The turret swings on a robot's base and carries the shoulder. Datum: the swing axis and the turntable's top face, x forward.

- Turntable: Ø240 bore, ten M8 screws from below on Ø262, none on the x axis. A Ø8 dowel stands 131 mm behind the axis; an M5 screw from below, 147 mm ahead, holds the turntable's stop rib.
- On the axis, from 4 mm below the datum: a Ø78 × 10 bearing, then a Ø62 × 8 seal. A Ø48 cable tube passes through.
- Swing motor: 130 mm frame, shaft down, 92 mm behind the axis, flange 23 mm up. Ø110 spigot, four M8 on Ø145, Ø46 pinion.
- Shoulder axis: crosswise, 195 forward, 244 up. Reducer face 116 mm to the right; Ø160 × 23 spigot, sixteen M8 on Ø175. Its 130 mm motor is coaxial, flange 46 mm inboard, removed from the left.
- Shoulder stop: 12.3 kN at 117 mm radius.
- A cable gland, Ø56, faces right.
- Covers: a hood over the swing motor, six M4; a cap over the shoulder motor, five M5.

The shoulder peaks at 1,029 N·m and carries 55 kg. Dusty halls; 800 a year.

Two motors, their cables and two sets of precise seats have to share one stiff, light body. I make it as a hollow sand casting in A356, hardened to T6, cast on its side and then milled.

A Ø326 flange, 23 mm thick, flares through a neck 214 mm wide with 10 mm walls into a Ø210 shoulder drum. The neck's back is cut off at a slope, with a 168 mm wide window through which the swing motor and plugs are reached. A ring-shaped web about 23 mm thick lies between the shoulder reducer's seat and its motor.

The flange joint carries 1,029 + 55 × 9.81 × 0.195 = 1,134 N·m. The most loaded M8 takes 1,134 × 0.113 / (4 × 0.131²) = 1.9 kN, and has 16 mm of thread in the aluminium.

A Ø52 hole is bored with the bearing seat. The motor's seat is placed from it, which keeps the gear centres true. A milled slot on the drum takes the stop's blow.

CAD program (build123d, mm):

```python
"""Turret. Heights count from the underside of the robot's base, 244 mm below the turntable's top face. J1 is the swing axis, J2 the shoulder."""

import math
from collections import namedtuple
from functools import cache
from build123d import *

Screws = namedtuple("Screws", "d length grip points")
Motor = namedtuple("Motor", "frame corner flange pilot spigot shaft reach key stator brake length screws sockets")
Cycloid = namedtuple("Cycloid", "flange pilot output thick nose tail face hub case_screws output_screws gear_screw")
Spur = namedtuple("Spur", "module teeth width thinned")
Seat = namedtuple("Seat", "face steps")
Holes = namedtuple("Holes", "face points d depth kind sink fine", defaults=("plain", None, None))
Dowel = namedtuple("Dowel", "d length radius")
Groove = namedtuple("Groove", "face d width depth")
ORing = namedtuple("ORing", "bore cord width depth")
Notch = namedtuple("Notch", "face d long")
Slot = namedtuple("Slot", "face outline depth")
Stop = namedtuple("Stop", "long wide high keel nose buffer screws")
PlugPlate = namedtuple("PlugPlate", "screws leg lanes along reaches")


def polar(radius, degrees):
    return radius * math.cos(math.radians(degrees)), radius * math.sin(math.radians(degrees))


def circle_of(count, d, start=0.0):
    return [polar(d / 2, start + 360 * k / count) for k in range(count)]


SHOULDER_X = 195
SHOULDER_Z = 488
WIDE_PLAY = 0.15
SLIP = 0.02
LEAD_IN = 0.5
BLEND = 6
PITCH = {3: 0.5, 4: 0.7, 5: 0.8, 6: 1, 8: 1.25, 10: 1.5, 12: 1.75, 14: 2}
PORT_D = 8
PORT_PITCH = 1
M130 = Motor(130, 165, 12, 110, 5, 22, 55, 6, 100, 142, 185, Screws(8, 25, 12, circle_of(4, 145, 45)), ((80, 28, 118), (65, 28, 158)))
RV40 = Cycloid(190, 160, 140, 24, 25, 23, 53, 36, Screws(8, 45, 24, circle_of(16, 175, 3)),
               Screws(14, 40, 22, [(x, y) for x in (-41, 41) for y in (-29, 0, 29)]), Screws(6, 40, 28, [(0, 0)]))
J1_BACKLASH = 0.08
J1_PINION, J1_GEAR = Spur(2, 21, 27, J1_BACKLASH / 2), Spur(2, 71, 20, J1_BACKLASH / 2)
J1_DATUM = 52
END_GAP = 0.2
J2_RING, J3_RING = (ORing(bore, 3.5, 5, 2.8 - END_GAP) for bore in (140, 106))
TURRET_RING, OUTER_RING, INNER_RING, M130_RING, HUB_RING, PORT_RING = (ORing(bore, 2, 3, 1.6) for bore in (246, 135, 95, 116, 42, 18))
B6812 = (60, 78, 10)
J1_TUBE_SEAL = (48, 62, 8)
EYE_THREAD = 12
EARTH = Screws(5, 8, 0.6, [(0, 0)])
BRACKET = Screws(4, 8, 2, [(14, -7), (14, 7)])
POST = BRACKET._replace(length=10, grip=3)
POST_X = 27
TURRET_PLATE = PlugPlate(POST, [(-13, 12), (-73, 78), (-73, 186), (27, 186), (27, 78), (13, 12)], [(-53, 133), (-17, 133), (13, 133)], (0, 1), [45] * 3)
RING_TOP = 244
FLANGE_D = 326
FLOOR_Z = 267
CHAMBER_D = 240
CEILING_Z = 240
J1_MOTOR_X = -J1_GEAR.module * (J1_GEAR.teeth + J1_PINION.teeth) / 2
DRUM_D = 210
J2_SEAM = -116
DRUM_END = 112
J2_MOTOR_Y = -70
NECK_HALF, PANEL_Y, TURRET_WALL, SLOPE_X, SLOPE = 107, -113, 10, -100, 53
NECK = [(262, 159), (295, 162), (328, 175), (361, 201), (394, 236), (427, 258), (460, 262)]  # height, front
TAIL_WAY, TAIL_REACH, TAIL_R = 237, 135, 52
LABEL_RIB = (76, 40, 5, 288, 345)  # middle, width, rim, and the foot and head of its field
TURRET_GLAND = (2, 322)
GLAND_HOLE = 56
HOOD = [(-113, 41, 55), (-116, 0, 55), (-113, -41, 55), (120, -41, 55), (120, 41, 55)]
HOOD_RIM = 306
TURRET_DOWEL = Dowel(8, 20, -131)
TURNTABLE = Screws(8, 50, 34, [p for k, p in enumerate(circle_of(12, 262)) if k % 6])  # none at the stop rib, none under the J1 motor
HOOD_SCREWS = Screws(4, 16, 7, [(s, y) for s in (40, 160, 280) for y in (-101, 101)])
CAP_SCREWS = Screws(5, 25, 16, [*(polar(99, a) for a in (0, 90, 170, 300)), polar(TAIL_REACH + TAIL_R - 6, TAIL_WAY)])
GLAND_SCREWS = Screws(4, 12, 5, circle_of(4, 78, 45))
J2_STOP = Stop(42, 20, 9, 14, 14, (12, 13, 7), Screws(8, 35, 23, [(11, 0), (31, 0)]))
SLOT_CORNER = 5
SLOT_CHEEK = 10
J1_FILL = 6
J2_BLOCK = (114, -31)
J2_ZERO = 120
RIB_SCREW = Screws(5, 50, 41, [(147, 0)])


def top(z, x=0, y=0):
    return Plane((x, y, z), (1, 0, 0), (0, 0, 1))


def under(z, x=0, y=0):
    return Plane((x, y, z), (1, 0, 0), (0, 0, -1))


def near(y, x=0, z=0):
    return Plane((x, y, z), (1, 0, 0), (0, -1, 0))


def far(y, x=0, z=0):
    return Plane((x, y, z), (1, 0, 0), (0, 1, 0))


def front(x, y=0, z=0):
    return Plane((x, y, z), (0, 1, 0), (1, 0, 0))


def moved(plane, x=0, y=0, z=0, turn=0, flip=False):
    return Plane(plane.location * Pos(x, y, z) * Rot(0, 0, turn) * Rot(180 * flip, 0, 0))


def on_drum(y, radius, angle, x=0, z=0):
    """A plane that touches a drum lying along y."""
    out_x, out_z = polar(1, angle)
    return Plane((x + radius * out_x, y, z + radius * out_z), (0, 1, 0), (out_x, 0, out_z))


def flipped(screws):
    """The same screws, seen from the other side."""
    return screws._replace(points=[(x, -y) for x, y in screws.points])


def hull(circles, inset=0.0):
    """The outline round circles (x, y, r) that follow one another counter-clockwise."""
    rounds = [(Vector(x, y), r - inset) for x, y, r in circles]
    pairs = list(zip(rounds, rounds[1:] + rounds[:1]))
    ways = [math.degrees(math.atan2((b - a).Y, (b - a).X) - math.acos((r - s) / (b - a).length)) for (a, r), (b, s) in pairs]
    edges = []
    for k, ((a, r), (b, s)) in enumerate(pairs):
        sweep = (ways[k] - ways[k - 1]) % 360
        edges.append(Edge.make_three_point_arc(*(a + Vector(polar(r, ways[k - 1] + sweep * f)) for f in (0, 0.5, 1))))
        edges.append(Edge.make_line(a + Vector(polar(r, ways[k])), b + Vector(polar(s, ways[k]))))
    return Wire(edges)


def corners(x0, x1, y0, y1, r):
    return [(x0 + r, y0 + r, r), (x1 - r, y0 + r, r), (x1 - r, y1 - r, r), (x0 + r, y1 - r, r)]


def tiers(plane, circles, rows):
    """A solid on an outline that is set in at each height: rows of (height, inset)."""
    return Solid.make_loft([plane.offset(z) * hull(circles, inset) for z, inset in rows], ruled=True)


def prism(plane, circles, high):
    return Solid.extrude(plane * Face(hull(circles)), plane.z_dir * high)


def chamfered(profile):
    """A turned profile of (diameter, z) or (diameter, z, chamfer) with its chamfers drawn out."""
    points = []
    for k, (d, z, *c) in enumerate(profile):
        for other in (profile[k - 1], profile[(k + 1) % len(profile)]) if c else ():
            share = c[0] / math.hypot((other[0] - d) / 2, other[1] - z)
            points.append((d + (other[0] - d) * share, z + (other[1] - z) * share))
        points += [] if c else [(d, z)]
    return points


def spun(profile, plane=Plane.XY):
    outline = Wire.make_polygon([plane.from_local_coords((d / 2, 0, z)) for d, z in chamfered(profile)])
    return Solid.revolve(Face(outline), 360, Axis(plane.origin, plane.z_dir))


def half_section(profile):
    """The sketch of a turned piece, for revolving about z."""
    return Face(Wire.make_polygon([(d / 2, 0, z) for d, z in chamfered(profile)]))


def disc(plane, d, z0, z1, d1=None):
    return spun([(0, z0), (d, z0), (d1 or d, z1), (0, z1)], plane)


def blend_in(builder, shape, radius):
    """Adds a shape to a casting, with a fillet all along the seam."""
    before = builder.part
    add(shape)
    fillet(new_edges(before, shape, combined=builder.part), radius)


def tapped(face, screws, through=None):
    pitch = PITCH[screws.d]
    depth = through + 2.5 * pitch if through else math.ceil(screws.length - screws.grip + 1.5 * pitch)
    return Holes(face, screws.points, screws.d, depth, "tapped")


def dowel_hole(face, dowel):
    return Holes(face, [(dowel.radius, 0)], dowel.d, dowel.length / 2 + 0.5, "reamed")


def zero_notch(face, radius, angle, d=6, long=8):
    """A half-round notch in a rim. At its axis' zero a gauge drops into it and into its mate across the seam."""
    return Notch(moved(face, *polar(radius, angle), turn=angle), d, long)


def earth_thread(face, sunk=1):
    """A spot face, left bare, and the thread of one earth screw."""
    return tapped(face, EARTH)._replace(sink=(14, sunk))


def grease_ports(face, points, depth):
    return Holes(face, points, PORT_D, depth, "tapped", fine=PORT_PITCH)


def slot_outline(stop):
    return corners(-SLOT_CORNER, stop.long, -stop.wide / 2, stop.wide / 2, SLOT_CORNER)


def stop_slot(stop, face):
    return prism(face.offset(-stop.keel), slot_outline(stop), stop.keel)


def ring_groove(face, ring):
    """The ring lies against the groove's outer wall."""
    return Groove(face, ring.bore + 2 * ring.cord - ring.width, ring.width, ring.depth)


def pitch_of(holes):
    return holes.fine or PITCH.get(holes.d)


def drilled_depth(holes):
    return holes.depth + 2 * pitch_of(holes) if holes.kind == "tapped" else holes.depth


def cutters(cuts):
    """What a piece's seats, grooves, notches, slots and holes take away."""
    solids = []
    for cut in cuts.values():
        if isinstance(cut, Groove):
            inner, outer = cut.d - cut.width, cut.d + cut.width
            solids.append(spun([(inner, 0), (inner, -cut.depth), (outer, -cut.depth), (outer, 0)], cut.face))
        elif isinstance(cut, Notch):
            solids.append(prism(cut.face.offset(-cut.long), [(0, 0, cut.d / 2), (cut.d, 0, cut.d / 2)], cut.long))
        elif isinstance(cut, Slot):
            solids.append(prism(cut.face, cut.outline, -cut.depth).fuse(tiers(cut.face, cut.outline, [(-2 * LEAD_IN, LEAD_IN), (0, -LEAD_IN)])))
        elif isinstance(cut, Seat):
            profile, z = [(0, 0)], 0
            for d, depth in cut.steps:
                profile += [(d + 2 * LEAD_IN, z), (d, z - LEAD_IN), (d, -depth)]
                z = -depth
            solids.append(spun([*profile, (0, z)], cut.face))
        else:
            profile = [(0, cut.sink[1]), cut.sink, (cut.sink[0], 0)] if cut.sink else [(0, 0)]
            profile += [(cut.d, 0), (cut.d, -cut.depth)]
            if cut.kind == "tapped":
                profile += [(cut.d - pitch_of(cut), -cut.depth), (cut.d - pitch_of(cut), -drilled_depth(cut))]
            solids += [spun([*profile, (0, profile[-1][1] - 0.3 * cut.d * (cut.kind == "pointed"))], moved(cut.face, x, y)) for x, y in cut.points]
    return solids


J2_FACE, J1_MOTOR_FACE = near(J2_SEAM, SHOULDER_X, SHOULDER_Z), top(FLOOR_Z, J1_MOTOR_X)
J2_MOTOR_FACE, CAP_FACE = moved(far(J2_MOTOR_Y, SHOULDER_X, SHOULDER_Z), turn=-TAIL_WAY), far(DRUM_END, SHOULDER_X, SHOULDER_Z)
SLOPE_FACE = Plane(Pos(SLOPE_X, 0, FLOOR_Z) * Rot(0, -SLOPE, 0))
TURRET_GLAND_FACE, J2_BLOCK_FACE = near(PANEL_Y, *TURRET_GLAND), on_drum(J2_SEAM, *J2_BLOCK, SHOULDER_X, SHOULDER_Z)
POST_FACE, J1_FILL_FACE = top(FLOOR_Z, POST_X), Plane(Rot(0, 0, J1_FILL) * front(FLANGE_D / 2, 0, 256).location)
TURRET_BRACKET_FACE, TURRET_EARTHS = top(FLOOR_Z, 10, -68), [top(FLOOR_Z - 1, *at) for at in ((30, 40), (-8, -40), (44, -60))]
TURRET_PLATE_FACE = moved(top(FLOOR_Z, 55, -29), turn=-90)
TAIL = [(*polar(50, -TAIL_WAY), TAIL_R), (*polar(TAIL_REACH, -TAIL_WAY), TAIL_R)]
TURRET_WINDOW = corners(-40, HOOD_RIM - 24, -84, 84, 20)  # in the slope, under the hood
TURRET_CUTS = {
    "centre gear bearing": Seat(under(CEILING_Z), [(B6812[1] + SLIP, B6812[2] + END_GAP), (72, B6812[2] + END_GAP + 1), (J1_TUBE_SEAL[1], 19), (J1_DATUM, FLOOR_Z - CEILING_Z)]),
    "turntable screws": tapped(under(RING_TOP), TURNTABLE),
    "dowel": dowel_hole(under(RING_TOP), TURRET_DOWEL),
    "rib screw": tapped(under(RING_TOP), RIB_SCREW),
    "turntable O-ring": ring_groove(under(RING_TOP), TURRET_RING),
    "grease way": Holes(under(CEILING_Z), [polar(108, -J1_FILL)], 6, 19),
    "J1 motor seat": Seat(J1_MOTOR_FACE, [(M130.pilot, M130.spigot + 1), (50, FLOOR_Z - CEILING_Z)]),
    "J1 motor O-ring": ring_groove(J1_MOTOR_FACE, M130_RING),
    "J1 motor screws": tapped(J1_MOTOR_FACE, M130.screws),
    "post screws": tapped(POST_FACE, POST),
    "bracket screws": tapped(TURRET_BRACKET_FACE, BRACKET),
    "plug plate screws": tapped(TURRET_PLATE_FACE, TURRET_PLATE.screws),
    **{f"earth screw {k}": earth_thread(face) for k, face in enumerate(TURRET_EARTHS, 1)},
    "J2 reducer seat": Seat(J2_FACE, [(RV40.pilot, RV40.tail + END_GAP), (M130.pilot, J2_MOTOR_Y - J2_SEAM)]),
    "J2 reducer O-ring": ring_groove(J2_FACE.offset(-RV40.tail - END_GAP), J2_RING),
    "J2 reducer screws": tapped(J2_FACE, RV40.case_screws),
    "J2 motor lead-in": Seat(J2_MOTOR_FACE, [(M130.pilot, 1)]),
    "J2 motor O-ring": ring_groove(J2_MOTOR_FACE, M130_RING),
    "J2 motor screws": tapped(J2_MOTOR_FACE, M130.screws),
    "gland hole": Seat(TURRET_GLAND_FACE, [(GLAND_HOLE, 17)]),
    "gland screws": tapped(TURRET_GLAND_FACE, GLAND_SCREWS),
    "cap screws": tapped(CAP_FACE, flipped(CAP_SCREWS)),
    "hood screws": tapped(SLOPE_FACE, HOOD_SCREWS),
    "stop block screws": tapped(J2_BLOCK_FACE.offset(-J2_STOP.keel), J2_STOP.screws),
    "zero notch": zero_notch(J2_FACE, DRUM_D / 2, J2_ZERO),
    "lifting thread": Holes(top(SHOULDER_Z + DRUM_D / 2 - 1, SHOULDER_X, J2_MOTOR_Y - 10), [(0, 0)], EYE_THREAD, 24, "tapped", (32, 2)),  # for a DIN 580 eye bolt
    "grease port": grease_ports(J1_FILL_FACE, [(0, 0)], 10),
    "grease bore": Holes(J1_FILL_FACE, [(0, 0)], 5, 55),
}


def turret_neck(wall=0):
    """The column that flares from the flange into the shoulder drum."""
    half, outlines = NECK_HALF - wall, []
    for z, nose in NECK:
        a, b, back = Vector(45, -half, z), Vector(45, half, z), Vector(-190, 0, 0)
        reach = nose - 1.3 * wall - a.X
        bow = [a, (a.X + 0.76 * reach, -0.75 * half, z), (a.X + reach, 0, z), (a.X + 0.76 * reach, 0.75 * half, z), b]
        outlines.append(Wire([Edge.make_spline([Vector(p) for p in bow], [Vector(0.8 * reach, 0, 0), Vector(-0.8 * reach, 0, 0)], parameters=[0, 1.1, 2, 2.9, 4], scale=False),
                              *Wire.make_polygon([b, b + back, a + back, a], close=False).edges()]))
    return Solid.make_loft(outlines).fuse(Solid.extrude(Face(outlines[-1]), (0, 0, 92 - wall))).clean()


def block_pad(face):
    half = J2_STOP.wide / 2 + SLOT_CHEEK
    return tiers(face, corners(-6, J2_STOP.long + 4, -half, half, 5), [(-18, -11), (0, 0)]).split(Plane(face.origin, z_dir=face.x_dir))


@cache
def turret_body():
    with BuildPart() as body:
        add(disc(Plane.XY, 2 * FLANGE_D, RING_TOP, FLOOR_Z))
        blend_in(body, turret_neck(), BLEND)
        revolve(half_section([(FLANGE_D, RING_TOP), (3 * FLANGE_D, RING_TOP), (3 * FLANGE_D, FLOOR_Z + BLEND), (FLANGE_D, FLOOR_Z + BLEND)]), mode=Mode.SUBTRACT)
        split(bisect_by=SLOPE_FACE, keep=Keep.BOTTOM)
        blend_in(body, spun([(0, J2_SEAM), (DRUM_D, J2_SEAM), (DRUM_D + 4, 0), (DRUM_D, DRUM_END), (0, DRUM_END)], moved(far(0, SHOULDER_X, SHOULDER_Z), turn=160)), 4)
        add(tiers(near(0), corners(-150, 50, NECK[0][0], 480, 6), [(NECK_HALF - 2, -1), (-PANEL_Y, 0)]).split(SLOPE_FACE, Keep.BOTTOM))
        with BuildSketch(top(RING_TOP)) as flange:
            Circle(FLANGE_D / 2)
            add(Face(hull([*HOOD[:3], (0, -41, 55), (0, 41, 55)])))  # the hood stands on this tail
        extrude(amount=FLOOR_Z - RING_TOP)
        with BuildSketch(front(-200)):  # the flange's top falls away to both sides
            for side in (1, -1):
                Polygon(*[(side * (1 - PANEL_Y), FLOOR_Z), (side * 170, FLOOR_Z - 1.5), (side * 170, FLOOR_Z)][::side], align=None)
        extrude(amount=400, mode=Mode.SUBTRACT)
        revolve(half_section([(0, CEILING_Z), (CHAMBER_D - WIDE_PLAY, CEILING_Z, LEAD_IN), (CHAMBER_D - WIDE_PLAY, RING_TOP), (0, RING_TOP)]))
        add(tiers(CAP_FACE, TAIL, [(-100, -2), (0, 0)]))
        add(block_pad(J2_BLOCK_FACE))
        x, wide, rim, label, high = LABEL_RIB  # an upright rib with a sunk field, at whose foot the axis label has its pad
        add(tiers(near(0), corners(x - wide / 2, x + wide / 2, NECK[0][0] - 8, high + 2 * rim, 6), [(95, -9), (-1 - PANEL_Y, 0)]))
        add(tiers(near(0), corners(x - wide / 2 + rim, x + wide / 2 - rim, label, high, 4), [(NECK_HALF + 1, 1.5), (-PANEL_Y, 0)]), mode=Mode.SUBTRACT)
    return body.part


@cache
def turret_room():
    """One hollow from the hood's window to the J2 motor."""
    axis, bore = moved(far(0, SHOULDER_X, SHOULDER_Z), turn=160), DRUM_D - 16
    with BuildPart() as room:
        add(turret_neck(TURRET_WALL))
        split(bisect_by=SLOPE_FACE.offset(-14), keep=Keep.BOTTOM)
        add(prism(SLOPE_FACE.offset(-16), TURRET_WINDOW, 16))
        split(bisect_by=top(FLOOR_Z))
        add(disc(axis, DRUM_D - 4, J2_SEAM, J2_MOTOR_Y), mode=Mode.SUBTRACT)
        add(spun([(0, J2_MOTOR_Y), (bore, J2_MOTOR_Y), (bore, DRUM_END - 22), (bore - 10, DRUM_END - 16), (bore - 10, DRUM_END), (0, DRUM_END)], axis))
        add(tiers(CAP_FACE, TAIL, [(-60, 12), (0, 12)]))
    return room.part


with BuildPart() as turret:
    add(turret_body())
    add([turret_room(), stop_slot(J2_STOP, J2_BLOCK_FACE)], mode=Mode.SUBTRACT)
    add(cutters(TURRET_CUTS), mode=Mode.SUBTRACT)

result = turret.part
```
